Design the underside of a toy quadcopter's X-shaped body, measured from the body's centre in the plane where the upper half closes on it, z up; 100,000 are needed a year and every gram counts. It carries four drives with rotor axes 116 mm out on the diagonals and decks at z = -2.6; a 42 x 25 x 9 mm cell, loaded from below through a 26 x 53.6 mm door that turns on 2 mm pins; a battery cradle with fixing holes at x = ±16.6, y = -9 and 11, z = -1.4; an 18 x 7 mm lens 81 mm out on each arm; skids with 4.4 mm pegs at x, y = ±25.4 and 1.7 mm screws at x = ±25.4, y = ±20.2; and under each rotor a foot with two 3.6 x 2.2 mm tenons, 5.3 mm outboard and 7.9 mm to either side of the axis. At the rear it guides a 10 mm wide power key, carries the charger board at z = 1.6 on a screw at x = -21.8, y = 35.7 and a peg at x = -10.4, y = 31, and closes the upper half's USB and camera windows, 8.2 and 9 mm wide at x = -14.3 and 14.3, from below. The upper half has screw bosses along each arm at 28 mm (at x = ±27, y = ±13), 67 mm and 108 mm (a pair, 8.6 mm to either side of the arm's midline), the drives need air from below, and a hard landing puts 7.5 N on one foot.

The shell has many interfaces and must stay light, so I mould it in ABS with a 0.9 mm skin. It parts at the seam and everything draws along z: the skin leans 2° there, and ribs and bosses are drafted. Screw heads sit in 3.5 mm wells that open downward, which keeps them out of sight from above and needs no slide.

Pegs of 1.4 mm place each drive's deck, and eight 2.6 mm holes under each rotor let air in. The feet's sockets are 0.05 mm larger than the tenons on every side, which leaves room for cement. The skid pegs get blind sockets 3.2 mm deep.

The battery bay is a walled opening of 26.4 x 54 mm. From the shell's floor up, the outer faces of its wall and hinge blocks lean inward by 0.6°, which leaves the wall 0.9 mm thick; leaning outward, they would make an undercut of about 0.04 mm on the core. Below the belly, where they stand out as a rim, they narrow downward instead, so that the rim leaves the cavity. The two slopes meet within the skin. Its hinge hooks are open at the top, so the door is laid in from above and the hooks still draw. Cross ribs in the arms carry small tabs that locate the upper half. Slotted ribs grip the motor leads.

CAD program (CadQuery, mm):

```python
"""Lower shell."""

import math
import cadquery as cq

REACH = 116  # centre to rotor axis
ARM_ANGLES = (315, 225, 135, 45)  # front left, front right, rear right, rear left
HANDS = (-1, 1, -1, 1)  # seen from above: -1 clockwise
WALL = 0.9
DRAFT = 1
LEAN = 2  # of the skin at the seam
RIM = [(26, 26, 0), (31, 21.7, 3), (38, 17.6, 17), (50, 13.8, 41), (65, 11.5, 62), (80, 9.7, 79), (92, 8.6, 92), (98, 8.6, 98.5),
       (104, 10.2, 105), (110, 12.3, 111), (116, 13.2, 114), (122.7, 11.4, 115.2), (127.6, 6.6, 115.8), (129.4, 0, REACH)]
CROWN = [(0, 22), (25, 20.2), (48, 15.4), (61, 13.7), (72, 12.4), (90, 9.5), (104, 6.6), (118, 4.6), (130, 4.6)]  # radius, height
BELLY = [(0, 11.9), (28, 11.8), (46, 11.6), (55, 11), (66, 7), (80, 5.6), (94, 5.3), (104, 7.6), (113, 8.6), (130, 8.6)]  # radius, depth
FULLNESS = [(0, 2.5, 3), (50, 2.5, 2.5), (90, 2.3, 2.5), (110, 3.5, 3.3), (REACH, 3.5, 3.3)]  # r, above, below; 2 is an ellipse
FLOOR_RIBS = (52, 93.5)
RIB = 0.9
LEAD_D, LEAD_Z = 0.8, 1.2  # the motor leads, 28 AWG
LEAD_FORKS, FORK_SLOT, FORK_TOP = ((93.5, 0), (67, -6)), 1.5, 2.8  # r, t on a clockwise arm; each grips its pair of leads
SHORT_SCREW = 5
PILOT, CLEARANCE, BOSS, WELL = 1.3, 1.9, 3.6, 3.5
BODY_SCREW, BODY_SCREW_Z = (28.3, 9.9), -1  # r, t on a clockwise arm; the other two arms are its mirror image
ARM_SCREW, ARM_SCREW_Z = (67, 0), -2.4
POD_SCREW_X, POD_SCREW_Y, POD_SCREW_Z = -7.9, 8.6, -4.6  # from the rotor axis
MODULE = 0.3
PINION_TEETH = 9
WHEEL_TEETH = 56
CENTRES = MODULE * (PINION_TEETH + WHEEL_TEETH) / 2
DECK_Z, DECK = -2.6, 1
DECK_TOP = DECK_Z + DECK
DECK_PEGS, DECK_PEG_D = (-19, 10.7), 1.4
FOOT_TOP = -9.6
FOOT_HALF = 9
FOOT_BAR = 2.2
FOOT_ROOT, FOOT_ROOT_X, FOOT_ROOT_Y = 3.6, 5.3, FOOT_HALF - FOOT_BAR / 2  # the uprights deepen toward the pod
FOOT_TENON, FOOT_PLAY = 2.8, 0.05  # and go into it at their full section
SKID_X = SKID_Y = 25.4
SKID_TOP = -12.4
SKID_SPIGOT_D, SKID_SPIGOT, SKID_EAR, SKID_SCREW_Y = 4.4, 3, 1.2, 20.2
BAY_X, BAY_Y, BAY_Z, BAY_TOP, CEILING_Z = 13.2, 27, -12.4, -7.5, -1.4
HATCH_GAP = 0.2
PIP_D = 2
KNUCKLE_R = 1.9
HOOK = 0.6
HOOK_LENGTH = 2
PIP_PLAY = 0.1
HINGE_Y, HINGE_Z = BAY_Y - HATCH_GAP - KNUCKLE_R, BAY_Z + KNUCKLE_R
BOARD_Z, BOARD = 1.6, 0.8
BOARD_TOP = BOARD_Z + BOARD
BOARD_SCREWS = [(x, y) for x in (-16.6, 16.6) for y in (-9, 11)]
BOARD_BOSS_Z = -11.2
CHARGER_SCREW, CHARGER_PEG = (-21.8, 35.7), (-10.4, 31)  # on either side of the USB socket
PORT_X, PORT_Y, PORT_ANGLE = 14.3, 37.7, 20
USB_WINDOW = (8.2, 3, 3.7)
TONGUE_IN, TONGUE_GAP = 0.45, 0.1  # both windows are open to the seam, and a tongue of the lower shell closes them
CAMERA_WINDOW = (9, 3.6, 4.1)
KEY_WIDTH = 10
KEY_BOTTOM = -2
KEY_TOP = 6.4
KEY_BACK = 33.6
KEY_WING = 1
KEY_GAP = 0.2
KEY_RUNNER_Z = -1.2
KEY_SLIP = 0.15
LENS_R, LENS_LENGTH, LENS_WIDTH, LENS_WALL = 81, 18, 7, 1
LIGHT_Z = -BOARD
LENS_Z = LIGHT_Z - LENS_WALL
LIGHT_PEG = (61, 0)


def through(rows, x):
    """The values at x on smooth curves through rows (x, value, ...), which never overshoot them."""
    k = max(0, min(len(rows) - 2, sum(row[0] <= x for row in rows) - 1))
    step = rows[k + 1][0] - rows[k][0]
    s, values = (x - rows[k][0]) / step, []
    for i in range(1, len(rows[0])):
        rates = [(b[i] - a[i]) / (b[0] - a[0]) for a, b in zip(rows, rows[1:])]
        slopes = [rates[0], *(2 * p * q / (p + q) if p * q > 0 else 0 for p, q in zip(rates, rates[1:])), rates[-1]]
        values.append((1 + 2 * s) * (1 - s) ** 2 * rows[k][i] + s * (1 - s) ** 2 * step * slopes[k] + s * s * (3 - 2 * s) * rows[k + 1][i] + s * s * (s - 1) * step * slopes[k + 1])
    return values


def steps(start, end, count):
    return [start + (end - start) * k / count for k in range(count + 1)]


def polar(radius, angle):
    return radius * math.cos(math.radians(angle)), radius * math.sin(math.radians(angle))


def post(diameter, base, tip, draft=DRAFT):
    """A drafted boss or core pin along z, which has this diameter at its tip."""
    height = abs(tip - base)
    wide = diameter / 2 + height * math.tan(math.radians(draft))
    origin, direction = cq.Vector(0, 0, base), cq.Vector(0, 0, tip - base)
    if draft:
        return cq.Solid.makeCone(wide, diameter / 2, height, origin, direction)
    return cq.Solid.makeCylinder(wide, height, origin, direction)


def slab(length, width, base, tip, draft=DRAFT, at=(0, 0)):
    """A drafted rib or block along z, which has this length and width at its tip."""
    grow = 2 * abs(tip - base) * math.tan(math.radians(draft))
    return (
        cq.Workplane("XY", origin=(*at, base))
        .rect(length + grow, width + grow)
        .workplane(offset=tip - base)
        .rect(length, width)
        .loft(ruled=True)
        .val()
    )


def put(shape, places):
    """Copies of a feature, to be added to a part or cut from it."""
    return cq.Workplane("XY").newObject(
        [shape.moved(place if isinstance(place, cq.Location) else cq.Location(cq.Vector(*place))) for place in places]
    )


def make_rim_line():
    points = [cq.Vector(r, t, 0) for r, t, _ in RIM]
    run = [0.0]
    for a, b in zip(points, points[1:]):
        run.append(run[-1] + (b - a).Length)
    return cq.Edge.makeSpline(points, tangents=[cq.Vector(1, -1, 0).normalized(), cq.Vector(0, -1, 0)], parameters=run, scale=False)


RIM_LINE = make_rim_line()


def half_width(r):
    return min((RIM_LINE.positionAt(u) for u in steps(0, 1, 300)), key=lambda p: abs(p.x - r)).y


def skin_point(rim, turn, side):
    """A point on the rib that rises from a rim point (turn 0) to the ridge (turn 90)."""
    ridge = cq.Vector(through([(r, start) for r, _, start in RIM], rim.x)[0], 0, 0)
    power = through(FULLNESS, ridge.x)[side < 0]
    out, up = (abs(v) for v in polar(1, turn))
    out, up = (v / (out**power + up**power) ** (1 / power) for v in (out, up))
    spot = ridge + (rim - ridge) * out
    rows = CROWN if side > 0 else BELLY
    height = through([(-rows[1][0], rows[1][1]), *rows], spot.Length)[0] * up
    return spot - (rim - ridge).normalized() * (out * height * math.tan(math.radians(LEAN))) + cq.Vector(0, 0, side * height)


def skin(side, inset=0):
    """A quarter of the solid body, with its arm along x, above (1) or below (-1) the seam. inset: how far inside the skin."""
    ribs = []
    for u in steps(0, 1, 40):
        rim, before, after = (RIM_LINE.positionAt(min(1, max(0, u + du))) for du in (0, -0.004, 0.004))
        points = []
        for turn in steps(0, 90, 12):
            near = min(turn, 88)
            across = skin_point(rim, near + 0.5, side) - skin_point(rim, max(near - 0.5, 0), side)
            along = skin_point(after, near, side) - skin_point(before, near, side)
            point = skin_point(rim, turn, side) - along.cross(across).normalized() * (-side * inset)
            if u == 0:
                point = cq.Vector((point.x + point.y) / 2, (point.x + point.y) / 2, point.z)
            if turn == 90 or u == 1:
                point = cq.Vector(point.x if u else 0, 0, point.z)
            points.append(cq.Vector(point.x, point.y, point.z if turn else 0))
        ribs.append(cq.Wire.assembleEdges([cq.Edge.makeSpline(points, parameters=[float(k) for k in range(len(points))])]))
    half = next(face for face in cq.Solid.makeLoft(ribs).Faces() if face.geomType() == "BSPLINE")
    rim = min(half.Edges(), key=lambda e: abs(e.positionAt(0.5).z))
    waist = min(half.Edges(), key=lambda e: abs(e.positionAt(0.5).x - e.positionAt(0.5).y))
    corner, crown = sorted((waist.startPoint(), waist.endPoint()), key=lambda p: abs(p.z))
    centre = cq.Vector(0, 0, 0)
    border = cq.Edge.makeLine(centre, corner)
    cut_face = cq.Face.makeFromWires(cq.Wire.assembleEdges([waist, cq.Edge.makeLine(crown, centre), border]))
    floor = cq.Face.makeFromWires(cq.Wire.assembleEdges([rim, border, rim.mirror("XZ"), border.mirror("XZ")]))
    return cq.Solid.makeSolid(cq.Shell.makeShell([half, half.mirror("XZ"), cut_face, cut_face.mirror("XZ"), floor])).fix()


def turned(shape, angle):
    return shape.rotate(cq.Vector(0, 0, 0), cq.Vector(0, 0, 1), angle)


def four_arms(arm):
    first, *others = (turned(arm if hand < 0 else arm.mirror("XZ"), angle) for angle, hand in zip(ARM_ANGLES, HANDS))
    return first.fuse(*others, glue=True, tol=1e-4)


def key_notch(length=10):
    """Room for the power key, whose outline is seen from behind the aircraft."""
    return (
        cq.Workplane("XZ", origin=(0, KEY_BACK + KEY_WING - 1.5, (KEY_TOP + KEY_BOTTOM) / 2))
        .rect(KEY_WIDTH + 2 * KEY_GAP, KEY_TOP - KEY_BOTTOM + 2 * KEY_GAP)
        .extrude(-length)
        .edges("|Y and >Z")
        .fillet(4 + KEY_GAP)
        .edges("|Y and <Z")
        .fillet(1.8 + KEY_GAP)
    )


def port_place(side):
    """The middle of the USB (-1) or camera (1) port, with y along its axis and outward."""
    return cq.Location(cq.Vector(side * PORT_X, PORT_Y, 0), cq.Vector(0, 0, 1), side * PORT_ANGLE)


PORTS = ((-1, USB_WINDOW), (1, CAMERA_WINDOW))


def foot_socket(grow, base, tip):
    """A block round the root of a foot's upright, with its corners rounded as it grows."""
    wide = grow + abs(tip - base) * math.tan(math.radians(DRAFT))
    sections = [
        cq.Sketch().rect(FOOT_ROOT + 2 * g, FOOT_BAR + 2 * g).vertices().fillet(g).reset().moved(cq.Location(cq.Vector(0, 0, z)))
        for g, z in ((wide, base), (grow, tip))
    ]
    return cq.Workplane("XY").placeSketch(*sections).loft(ruled=True).val()


def lead_fork():
    """A slotted rib with a lead-in, which grips two leads side by side."""
    half = FORK_SLOT / 2
    floor = LEAD_Z - LEAD_D
    slot = (
        cq.Workplane("YZ")
        .polyline([(-half, floor), (half, floor), (half, FORK_TOP - 0.6), (half + 0.3, FORK_TOP), (-half - 0.3, FORK_TOP), (-half, FORK_TOP - 0.6)])
        .close()
        .extrude(RIB, both=True)
    )
    return cq.Workplane(obj=slab(RIB - 0.1, FORK_SLOT + 2 * RIB, -7, FORK_TOP, 0.6)).cut(slot).val()


POD_SCREWS = [(REACH + POD_SCREW_X, s * POD_SCREW_Y) for s in (-1, 1)]
FOOT_ROOTS = [(REACH + FOOT_ROOT_X, s * FOOT_ROOT_Y) for s in (-1, 1)]
FOOT_FLOOR = FOOT_TOP + FOOT_TENON
SKID_SEAT, SKID_SCREW = (((SKID_X + y) / math.sqrt(2), (SKID_X - y) / math.sqrt(2)) for y in (SKID_Y, SKID_SCREW_Y))
WELLS = [(BODY_SCREW_Z, [BODY_SCREW]), (ARM_SCREW_Z, [ARM_SCREW]), (POD_SCREW_Z, POD_SCREWS)]
SOCKETS = [(SKID_SPIGOT_D + 0.15, SKID_TOP, SKID_TOP + SKID_SPIGOT + 0.2, [SKID_SEAT]),
           (PILOT, SKID_TOP, SKID_TOP - SKID_EAR + SHORT_SCREW + 0.6, [SKID_SCREW])]


def bay_opening(bottom=BAY_Z - 1):
    return slab(2 * BAY_X, 2 * BAY_Y, bottom, BAY_TOP, 0.6)


def hinge_slots():
    """Hooks for the hatch's pips. Forced past its stop, the hatch snaps out over the ramps and comes off unharmed."""
    r = PIP_D / 2 + PIP_PLAY
    toe, way_out = r * math.tan(math.radians(22.5)), HOOK_LENGTH + PIP_D + 0.4
    slot = (
        cq.Workplane("YZ", origin=(0, HINGE_Y, HINGE_Z))
        .polyline([(r, 4), (-way_out, 4), (-way_out, -3), (-HOOK_LENGTH, -3), (-HOOK_LENGTH, HOOK - r), (-toe - HOOK, HOOK - r), (-toe, -r), (r, -r)])
        .close()
        .extrude(1.1, both=True)
    )
    return put(slot.val(), [(side * (BAY_X + 0.6), 0) for side in (-1, 1)])


def lens_plug(grow, base, tip, draft=DRAFT):
    length, width = LENS_LENGTH + 2 * grow, LENS_WIDTH + 2 * grow
    wider = 2 * abs(tip - base) * math.tan(math.radians(draft))
    return (
        cq.Workplane("XY", origin=(0, 0, base))
        .slot2D(length + wider, width + wider)
        .workplane(offset=tip - base)
        .slot2D(length, width)
        .loft(ruled=True)
        .val()
    )


def lens_body(grow):
    """The lens's side wall, narrowing downward from its flange."""
    return lens_plug(grow, LIGHT_Z - 9.5, LIGHT_Z + 0.5, -DRAFT)


def lower_arm():
    collar, window, fork = lens_plug(0.1 + WALL, -12, LENS_Z), lens_body(0.1), lead_fork()
    foot_boss, foot_cap = foot_socket(WALL, -4, FOOT_TOP), foot_socket(WALL - 0.1, FOOT_TOP + 0.5, FOOT_FLOOR + WALL)
    foot_hole = slab(FOOT_ROOT + 2 * FOOT_PLAY, FOOT_BAR + 2 * FOOT_PLAY, FOOT_TOP, FOOT_FLOOR, 0)
    deck_pegs = [(REACH + x, 0) for x in DECK_PEGS]

    room = (
        cq.Workplane(obj=skin(-1, WALL))
        .cut(put(post(WELL + 2 * WALL, -14, 0, 0.6), [BODY_SCREW]))
        .cut(put(post(WELL + 2 * WALL, -10, LIGHT_Z, 0.6), [ARM_SCREW]))
        .cut(put(post(2.4, -12, LIGHT_Z), [LIGHT_PEG]))
        .cut(put(collar, [(LENS_R, 0)]))
        .cut(put(post(WELL + 1.5, -10, DECK_Z), POD_SCREWS))
        .cut(put(post(2.6, -10, DECK_Z), deck_pegs))
    )
    for diameter, mouth, floor, places in SOCKETS:
        room = room.cut(put(post(max(BOSS, diameter + 2 * WALL), mouth - 1, floor + WALL), places))
    room = room.cut(put(foot_cap, FOOT_ROOTS))
    for r in FLOOR_RIBS:
        room = room.cut(slab(RIB, 2 * half_width(r) + 2, -13, -2, 0.6, (r, 0)))
    room = room.cut(put(fork, LEAD_FORKS))

    arm = (
        cq.Workplane(obj=skin(-1))
        .union(put(foot_boss, FOOT_ROOTS))
        .union(put(post(SKID_SPIGOT_D + 2, -10, SKID_TOP), [SKID_SEAT]))
        .union(put(post(BOSS + 1.2, -10, SKID_TOP), [SKID_SCREW]))
        .cut(room)
        # Tabs that locate the upper shell, and pegs for the carrier and the light board
        .union(put(slab(RIB - 0.2, 1.2, -2.5, 1.3), [(r, side * (half_width(r) - WALL - 0.95)) for r in FLOOR_RIBS for side in (-1, 1)]))
        .union(put(fork.intersect(slab(10, 10, -1, 5, 0)), LEAD_FORKS))
        .union(put(post(DECK_PEG_D, DECK_Z, DECK_TOP + 0.2, 0), deck_pegs))
        .union(put(post(DECK_PEG_D, LIGHT_Z, 0.2, 0), [LIGHT_PEG]))
        .cut(put(window, [(LENS_R, 0)]))
    )
    for floor, places in WELLS:
        arm = arm.cut(put(post(WELL, -16, floor, 0.6).fuse(post(CLEARANCE, floor, floor + 2.1, 0)), places))
    for diameter, mouth, floor, places in SOCKETS:
        arm = arm.cut(put(post(diameter, mouth, floor, 0), places))
    arm = arm.cut(put(foot_hole, FOOT_ROOTS))
    # Cooling holes under the gears
    holes = [(0, 0), (-CENTRES, 0), *(polar(5.2, angle) for angle in range(30, 360, 60))]
    arm = arm.cut(put(post(2.6, -10, -5, 0), [(REACH + x, y) for x, y in holes]))
    return arm.solids().val()


def make_lower_shell():
    body, middle = four_arms(lower_arm()), skin(-1, WALL / 2)
    key_posts = [(side * (KEY_WIDTH / 2 + KEY_SLIP + 0.75), KEY_BACK - 1) for side in (-1, 1)]
    hinge_blocks = [(side * (BAY_X + 1), HINGE_Y - 1.65) for side in (-1, 1)]

    # The wall and hinge blocks narrow downward as a rim below the skin, and upward inside it
    bay = cq.Workplane(obj=slab(2 * (BAY_X + 1), 2 * (BAY_Y + 1), BAY_TOP, BAY_Z, 0.6)).union(put(slab(3.4, 7.5, BAY_TOP, BAY_Z, 0.6), hinge_blocks))
    for angle in ARM_ANGLES:
        bay = bay.cut(turned(middle, angle))
    bay = (
        bay.union(slab(2 * (BAY_X + WALL), 2 * (BAY_Y + WALL), BAY_Z, BAY_TOP, 0.6))
        .union(put(slab(3.2, 7.3, BAY_Z, BAY_TOP, 0.6), hinge_blocks))
        .union(put(post(BOSS + 0.2, BOARD_BOSS_Z, CEILING_Z), BOARD_SCREWS))
        .union(put(slab(2.4, RIB, BOARD_BOSS_Z, BAY_TOP - 0.3), [(math.copysign(BAY_X + 1.4, x), y) for x, y in BOARD_SCREWS]))
        .cut(put(post(PILOT, CEILING_Z, -10, 0), BOARD_SCREWS))
    )

    # for the power key's runners and wings, under the boards' tails, and in the ports
    guides = (
        cq.Workplane("XY")
        .union(put(slab(1.4, 5.6, -11, BOARD_Z, 0.6), key_posts))
        .union(put(slab(1.8, 2.2, -11, KEY_RUNNER_Z - KEY_SLIP, 0.6), [(side * (KEY_WIDTH / 2 - 0.4), KEY_BACK - 2.4) for side in (-1, 1)]))
        .cut(put(slab(3, KEY_WING + 1, BOARD_Z, KEY_BOTTOM + 0.6, 0), [(x, KEY_BACK + (KEY_WING - 1) / 2) for x, _ in key_posts]))
        .union(put(post(BOSS, -11.8, BOARD_Z, 0.6).cut(post(PILOT, BOARD_Z, BOARD_TOP - SHORT_SCREW - 0.6, 0)), [CHARGER_SCREW]))
        .union(put(post(2.4, -11.8, BOARD_Z, 0.6).fuse(post(DECK_PEG_D, BOARD_Z, BOARD_TOP + 0.2, 0)), [CHARGER_PEG]))
    )
    for side, (width, height, z) in PORTS:
        tongue = slab(width - 2 * TONGUE_GAP - 0.1, WALL - 0.1, -7, z - height / 2, 0.6, (0, TONGUE_IN + WALL / 2))
        guides = guides.union(put(tongue, [port_place(side)]))
    outside = cq.Workplane(obj=slab(56, 20, -12, 0, 0, (0, KEY_BACK))).cut(turned(middle, 45)).cut(turned(middle, 135))
    guides = guides.cut(outside)

    return (
        cq.Workplane(obj=body)
        .union(bay)
        .union(guides)
        .cut(bay_opening())
        .cut(key_notch())
        .cut(hinge_slots())
    )


result = make_lower_shell()
```
